Design the frame that joins a 60 g toy quadcopter's motors, board and foam body; 100,000 a year. Datum: floor under the rotor centre, nose toward -y, mm. Upright 7 x 16 motor cans stand at x = ±47.5 (tops z = 21.6) and y = ±53.5 (tops 28.5). Caps cover their top 4.7; two 2.2 wide hooks, 6 off axis, catch 4.4 below each cap's rim. The foam's pocket is 30.6 x 50.2 and open to z = 28; clamp posts with screw holes end at z = 22, on 22.5 x 44.5, and the foam round them presses on the frame. Below come a 27 x 44.4 board (front edge y = -23.7, top z = 18, screw holes x = ±10.9, y = -12 and 17, a 2.1 hole over the connector), a 5 mm square sensor pad at (0, 16.6), a connector to hold down at (0, -13.6, 7.5), and a cover meeting at z = 11, screwed at x = ±24.2 and y = ±28.8 through 5.6 wide cups that rise to z = 12.7. A 0.3 mm wire aerial leaves across the rim at x = 15, y = 15. The battery passes under the rear motor at z = 9.9. Any motor takes 10 N downward; the board takes 25 N upward at (8.2, -20.2). Hide the 0.7 mm motor leads.

A landing load of 10 N on a motor governs this piece. I injection mould it in PP, which bends before it breaks, with 0.9 mm walls and a sprue on a centre peg.

A 30 x 50 mm tray, open below, houses the board. Each arm is a downward-open channel 4.5 mm wide and 6.2 mm deep, so the leads lie hidden inside; two pads 1.2 mm apart pinch them. Where the root's haunch ends, 10 N x 18.4 mm / 15.2 mm³ is 12 MPa, against a yield of about 30. Two cross beams and a spine rib take the pull of that bending over the roof; the cover, screwed on 11 mm lower, takes the push, 10 N x 28.5 mm / 11 mm or 26 N at the front wall. Without it the spine rib and its strip of roof, 3.7 mm³, would see 77 MPa and yield, so load the arms only with the cover on. The motors and caps are pressed in before that, with each pod standing on an anvil.

Each pod grips its can between four crush ribs on 6.9 mm, and slits let it spring. Slotted lugs take the cap's hooks. The rear pod ends at z = 10.2, clear of the battery. A 2 mm post backs the board where the button pushes, and a dowel through the board holds the connector down. A square fence grips the sensor pad.

CAD program (CadQuery, mm):

```python
"""Frame."""

import math
import cadquery as cq


class Arm:
    def __init__(self, reach, post, root_top, tip_top, post_top, motor_top, pod_foot):
        self.reach, self.post = reach, post
        self.root_top, self.tip_top, self.post_top = root_top, tip_top, post_top
        self.motor_top, self.pod_foot = motor_top, pod_foot


WING_ARM = Arm(47.5, 24.2, 18.3, 16.2, 23, 21.6, 2.8)
SPINE_ARM = Arm(53.5, 28.8, 22, 22.8, 26.3, 28.5, 10.2)  # the battery slides out under the rear pod
ROTORS = [(SPINE_ARM, 270), (WING_ARM, 0), (SPINE_ARM, 90), (WING_ARM, 180)]
WALL = 0.9  # PP: frame and motor caps
SHELL = 0.9  # PP: belly cover
DRAFT = 0.6
INSIDE_R = 0.3
PILOT_D, PILOT_DEEP = 1.1, 5
CLEAR_D = 1.6
CLAMP_PITCH = (22.5, 44.5)
TRAY_W, TRAY_L, TRAY_R = 30, 50, 2.5
SEAM = 11
ROOF = 22
ROOF_WINDOW = (5.2, 12, 2)
ROOF_WINDOW_PITCH = (12.4, 23)
PEG_D = 2.6  # takes the sprue
CROSS_RIB = [(23.6, 18), (19.3, 21.2), (15.8, SPINE_ARM.post_top)]  # x, z: the side walls of the wing arms' roots run on over the roof as two beams
SPINE_RIB_TOP = 25.5  # one more ties the front post to the rear one
RIB_T = 0.8
POST_WEB = 4.2  # from each post's axis inward, braces its lower end
DOWEL_D = 2  # locates the board and holds the battery connector in its pocket
BACKING_D = 2  # backs the board behind the switch
ROOT_W = 7.6
POST_D, POST_CORE_D = 3.4, 1.6
ARM_W, ARM_H = 4.5, 6.2
ARM_RIB = (2.6, 0.4)
HAUNCH = (2.5, 1.8)  # under each arm where it leaves its root: long, deep
ROOF_GUSSET = (4.6, 2.6)  # behind each side wall of the front and rear roots
LEAD_GRIP_AT = 8  # from the post to the two pads that pinch the leads
LEAD_PINCH = 0.1  # how far each pad presses into its lead's insulation
CHEEK = 7.2  # from the motor's axis to where the arm's lower edge drops beside the pod
POD_D = 8.9
POD_BORE = 6.9  # between the crush ribs that grip the 7 mm can
POD_RIB_W = 0.5
POD_SEAT_D = 5.8  # the motor's plug passes through
SLIT_W, SLIT_H = 1.3, 7.5
CAP_GRIP = 4.7  # how far the cap comes down over the can
EAR_OUT = 6
LUG_OUT, LUG_W, LUG_H = 6.9, 4.2, 4.2
HOOK_W = 2.2
MOTOR_L = 16
LEAD_D = 0.7  # AWG 28
BOARD_T, BOARD_Z = 0.8, 17.2
BOARD_SCREWS = [(x, y) for y in (-12, 17) for x in (10.9, -10.9)]
BOARD_BOSS_D, BOARD_BOSS_TOP = 3.2, 22.8
SWITCH_AT = (8.2, -20.2)
BAROMETER_AT = (0, 16.6)
PAD_W = 5
PAD_R = 0.8
PAD_SQUEEZE, FENCE_H = 0.2, 1.5  # a fence under the roof grips the pad by so much a side
AERIAL_NOTCH = (15, 2.2, 1)  # in the rim of the tray's left wall: y, wide, high
PACK_NOSE = -11
CONNECTOR_T, CONNECTOR_TOP = 3.2, 7.5
CONNECTOR_PLAY = 0.05  # in its pocket, a side
CONNECTOR_Y = PACK_NOSE - SHELL - 2 * CONNECTOR_PLAY - CONNECTOR_T / 2
CUP_TOP = 12.7


def lean(height, angle=DRAFT):
    """How far a drafted wall moves in over its height."""
    return height * math.tan(math.radians(angle))


def polar(angle, r):
    return round(r * math.cos(math.radians(angle)), 3), round(r * math.sin(math.radians(angle)), 3)


def pin(d, wide_at, narrow_at, at=(0, 0), angle=DRAFT):
    """A drafted upright pin, d across at the height wide_at."""
    height = abs(narrow_at - wide_at)
    return cq.Solid.makeCone(d / 2, d / 2 - lean(height, angle), height, cq.Vector(*at, wide_at), cq.Vector(0, 0, narrow_at - wide_at))


def block(x0, x1, y0, y1, wide_at, narrow_at, r=0.0, angle=DRAFT, end_r=0.0):
    """A drafted upright block with corner radius r, at its full size at the height wide_at; end_r rounds its narrow end."""
    outline = cq.Sketch().rect(x1 - x0, y1 - y0)
    if r:
        outline = outline.vertices().fillet(r)
    plane = cq.Plane(((x0 + x1) / 2, (y0 + y1) / 2, wide_at), (1, 0, 0), (0, 0, narrow_at - wide_at))
    drafted = cq.Workplane(plane).placeSketch(outline).extrude(abs(narrow_at - wide_at), taper=angle)
    if end_r:
        drafted = drafted.faces(">Z" if narrow_at > wide_at else "<Z").edges().fillet(end_r)
    return drafted


def pair(body, dx=0.0, dy=0.0):
    """The body twice, dx and dy apart."""
    return body.translate((dx / 2, dy / 2, 0)).union(body.translate((-dx / 2, -dy / 2, 0)))


def pod_levels(arm):
    """Heights of a pod's foot, motor seat, lug underside and rim."""
    seat, rim = arm.motor_top - MOTOR_L, arm.motor_top - CAP_GRIP
    return arm.pod_foot, seat, rim - LUG_H, rim


def arm_top(arm, r):
    """Height of an arm's top at the distance r from the centre."""
    return arm.root_top + (arm.tip_top - arm.root_top) * (r - arm.post) / (arm.reach - POD_D / 2 - arm.post)


def arm_underside(arm):
    """The lower edge of an arm along +x as (r, z): out of its root, parallel to its top, then down beside the pod."""
    knee, root = arm.reach - CHEEK, arm.post + ROOT_W / 2
    haunch = [(root - 0.8, max(arm_top(arm, root) - ARM_H - HAUNCH[1], SEAM)), (root + HAUNCH[0], arm_top(arm, root + HAUNCH[0]) - ARM_H)]
    return [*haunch, (knee - 2.6, arm_top(arm, knee - 2.6) - ARM_H), (knee, arm_top(arm, knee) - ARM_H - 2), (knee + 0.2, arm.pod_foot)]


def under_arm_top(arm, rise):
    """All that lies under an arm's top face, raised by rise."""
    side = [(arm.post, 0), (arm.reach, 0), (arm.reach, arm_top(arm, arm.reach) + rise), (arm.post, arm.root_top + rise)]
    return cq.Workplane("XZ").polyline(side).close().extrude(ROOT_W, both=True)


def root_room(arm):
    half = ROOT_W / 2 - WALL
    return block(TRAY_W / 2 - 4, arm.post + half, -half, half, SEAM, arm.root_top - WALL, half - 0.3)


def frame_arm(arm):
    """One arm along +x, from its root block to its pod."""
    foot, seat, lug, rim = pod_levels(arm)
    end = arm.reach - POD_BORE / 2
    edge = arm_underside(arm)
    side = [*edge, (arm.reach, foot), (arm.reach, arm_top(arm, arm.reach)), (edge[0][0], arm_top(arm, edge[0][0]))]
    beam = block(arm.post + 1, end, -ARM_W / 2, ARM_W / 2, foot, arm.motor_top).intersect(
        cq.Workplane("XZ").polyline(side).close().extrude(ARM_W, both=True)
    )
    rib = (
        block(arm.post + ROOT_W / 2 + 0.3, arm.reach - POD_D / 2 - 0.5, -ARM_RIB[0] / 2, ARM_RIB[0] / 2, min(arm.root_top, arm.tip_top) - 1, rim + 4)
        .intersect(under_arm_top(arm, ARM_RIB[1]))
        .cut(under_arm_top(arm, -0.3))
    )
    # for the motor's leads
    grip = arm.post + LEAD_GRIP_AT
    pads = pair(block(grip - 0.5, grip + 0.5, -1, 1, arm_top(arm, grip), foot), dy=2 * (LEAD_D - LEAD_PINCH) + 2)
    channel = (
        block(arm.post + 2, arm.reach - POD_D / 2 + 0.1, WALL - ARM_W / 2, ARM_W / 2 - WALL, foot, rim + 1)
        .intersect(under_arm_top(arm, -WALL))
        .cut(pads)
    )
    root = TRAY_W / 2 if arm is WING_ARM else TRAY_L / 2
    pod_at = (arm.reach, 0)
    hook_room = block(-HOOK_W / 2 - 0.2, HOOK_W / 2 + 0.2, POD_D / 2 - 0.05, EAR_OUT + 0.1, rim, lug).translate((arm.reach, 0, 0))
    return (
        block(root - 4, arm.post + ROOT_W / 2, -ROOT_W / 2, ROOT_W / 2, SEAM, arm.root_top, ROOT_W / 2 - 0.3)
        .cut(block(root - 5, root - WALL / 2, -ROOT_W, ROOT_W, SEAM, ROOF + 1))
        .union(beam)
        .union(rib)
        .union(pin(POD_D, lug, rim, pod_at))
        .union(pin(POD_D, lug, foot, pod_at))
        .union(block(arm.reach - LUG_W / 2, arm.reach + LUG_W / 2, -LUG_OUT, LUG_OUT, lug, rim, 1.1))
        .cut(channel)
        .cut(root_room(arm))
        .cut(cq.Solid.makeCone(POD_BORE / 2 - 0.1, POD_SEAT_D / 2, seat - foot, cq.Vector(arm.reach, 0, foot)))
        .cut(pod_bore(arm))
        .cut(hook_room)
        .cut(hook_room.rotate((arm.reach, 0, 0), (arm.reach, 0, 1), 180))
        .cut(pod_slits(arm))
    )


def pod_bore(arm):
    """Drafted, with a lead-in and four straight crush ribs that grip the can."""
    _, seat, _, rim = pod_levels(arm)
    deep = rim - seat
    bore = cq.Workplane(obj=pin(POD_BORE + 0.4, deep, 0))
    for angle in (45, 135):
        ribs = block(-POD_D / 2, POD_D / 2, -POD_RIB_W / 2, POD_RIB_W / 2, 0, deep)
        bore = bore.cut(ribs.rotate((0, 0, 0), (0, 0, 1), angle))
    return (
        bore.union(cq.Workplane("XY").circle(POD_BORE / 2).extrude(deep))
        .union(cq.Solid.makeCone(POD_BORE / 2, POD_BORE / 2 + 0.28, 0.8, cq.Vector(0, 0, deep - 0.8)))
        .translate((arm.reach, 0, seat))
    )


def pod_slits(arm):
    """Three slits that let the pod spring, and a wider one toward the centre for the leads."""
    (foot, seat, _, _), half, lead = pod_levels(arm), SLIT_W / 2, ARM_W / 2 - WALL
    return (
        block(arm.reach - half, arm.reach + half, -POD_D / 2 - 1, POD_D / 2 + 1, foot, foot + SLIT_H)
        .union(block(arm.reach, arm.reach + POD_D / 2 + 1, -half, half, foot, foot + SLIT_H))
        .union(block(arm.reach - POD_D / 2 - 1, arm.reach, -lead, lead, foot, seat + 2))
    )


def tray_room():
    x, y = TRAY_W / 2 - WALL, TRAY_L / 2 - WALL
    return block(-x, x, -y, y, SEAM, ROOF - WALL, TRAY_R - WALL, end_r=INSIDE_R)


def roof_ribs():
    """With the cover screwed on below, they carry each arm's bending across the tray."""
    foot, top = CROSS_RIB[0][1], CROSS_RIB[-1][1]
    half = [(TRAY_W / 2 - WALL / 2, ROOF - WALL / 2), (TRAY_W / 2 - WALL / 2, foot), *CROSS_RIB]
    beams = (
        cq.Workplane("XZ")
        .polyline([*half, *((-x, z) for x, z in reversed(half))])
        .close()
        .extrude(ROOT_W, both=True)
        .intersect(pair(block(-TRAY_W, TRAY_W, -WALL / 2, WALL / 2, foot - 1, top + 1), dy=ROOT_W - WALL - 2 * lean(foot - SEAM) - 0.1))
    )
    (long, deep), y, z = ROOF_GUSSET, TRAY_L / 2 - WALL, ROOF - WALL
    gussets = (
        cq.Workplane("YZ")
        .polyline([(y - long - 1, z + 0.4), (y + 0.3, z - deep), (y + 0.3, z + 0.4)])
        .close()
        .extrude(ROOT_W, both=True)
        .intersect(pair(block(-RIB_T / 2, RIB_T / 2, 0, TRAY_L, ROOF, z - deep - 1), dx=ROOT_W - WALL + 0.1))
        .mirror("XZ", union=True)
    )
    spine = block(-RIB_T / 2, RIB_T / 2, 1 - SPINE_ARM.post, SPINE_ARM.post - 1, ROOF - WALL / 2, SPINE_RIB_TOP)
    return beams.union(gussets).union(spine)


def post_web(arm):
    """Between the two leads, from the post's lower end up to the root's top."""
    top = arm.root_top - WALL / 2
    side = [
        (arm.post - 1, CUP_TOP + 0.3),
        (arm.post - POST_D / 2, CUP_TOP + 0.3),
        (arm.post - POST_WEB, top - 2),
        (arm.post - POST_WEB - 0.1, top),
        (arm.post - 1, top),
    ]
    return (
        cq.Workplane("XZ")
        .polyline(side)
        .close()
        .extrude(WALL, both=True)
        .intersect(block(0, arm.post, -RIB_T / 2, RIB_T / 2, top, CUP_TOP))
    )


def make_frame():
    frame = (
        block(-TRAY_W / 2, TRAY_W / 2, -TRAY_L / 2, TRAY_L / 2, SEAM, ROOF, TRAY_R)
        .cut(tray_room())
        .union(roof_ribs())
    )

    limbs = {arm: frame_arm(arm) for arm in (WING_ARM, SPINE_ARM)}
    for arm, angle in ROTORS:
        turn = ((0, 0, 0), (0, 0, 1), angle)
        at = polar(angle, arm.post)
        frame = (
            frame.cut(root_room(arm).rotate(*turn))
            .union(limbs[arm].rotate(*turn))
            .union(post_web(arm).rotate(*turn))
            # the post takes a screw of the belly cover
            .union(pin(POST_D, arm.root_top - WALL / 2, arm.post_top, at))
            .union(pin(POST_D, arm.root_top - WALL / 2, CUP_TOP, at))
            .cut(pin(POST_CORE_D + lean(20), arm.post_top, CUP_TOP + PILOT_DEEP, at))
            .cut(pin(PILOT_D + lean(PILOT_DEEP), CUP_TOP, CUP_TOP + PILOT_DEEP + 1, at))
        )

    dowel = pin(DOWEL_D + 2 * lean(ROOF - WALL - BOARD_Z - BOARD_T), ROOF - WALL, CONNECTOR_TOP + 2 * CONNECTOR_PLAY, (0, CONNECTOR_Y))
    frame = (
        frame.union(pin(PEG_D, ROOF, CROSS_RIB[-1][1]))
        .union(pin(BACKING_D, ROOF - WALL, BOARD_Z + BOARD_T, SWITCH_AT))
        .union(cq.Workplane(obj=dowel).faces("<Z").edges().chamfer(0.3))
    )

    inner = PAD_W / 2 - PAD_SQUEEZE
    outer = inner + RIB_T
    fence = block(-outer, outer, -outer, outer, ROOF - WALL, ROOF - WALL - FENCE_H, PAD_R + RIB_T)
    pad_room = block(-inner, inner, -inner, inner, ROOF - WALL - FENCE_H - 0.1, ROOF - WALL, PAD_R - PAD_SQUEEZE, 2)
    frame = frame.union(fence.translate((*BAROMETER_AT, 0))).cut(pad_room.translate((*BAROMETER_AT, 0)))

    y, wide, high = AERIAL_NOTCH
    frame = frame.cut(block(TRAY_W / 2 - 2, TRAY_W / 2 + 1, y - wide / 2, y + wide / 2, SEAM, SEAM + high, angle=5))

    for at in BOARD_SCREWS:
        frame = (
            frame.union(pin(BOARD_BOSS_D, ROOF - WALL, BOARD_Z + BOARD_T, at))
            .union(pin(BOARD_BOSS_D, ROOF, BOARD_BOSS_TOP, at))
            .cut(pin(PILOT_D + lean(PILOT_DEEP), BOARD_Z + BOARD_T, BOARD_BOSS_TOP, at))
        )

    roof = cq.Workplane("XY", origin=(0, 0, ROOF))
    through = BOARD_Z + BOARD_T - ROOF
    window_w, window_l, window_r = ROOF_WINDOW
    clamp_holes = roof.rarray(*CLAMP_PITCH, 2, 2).circle(CLEAR_D / 2).extrude(through)
    windows = roof.rarray(*ROOF_WINDOW_PITCH, 2, 2).rect(window_w, window_l).extrude(through).edges("|Z").fillet(window_r)
    return frame.cut(clamp_holes).cut(windows)


result = make_frame()
```
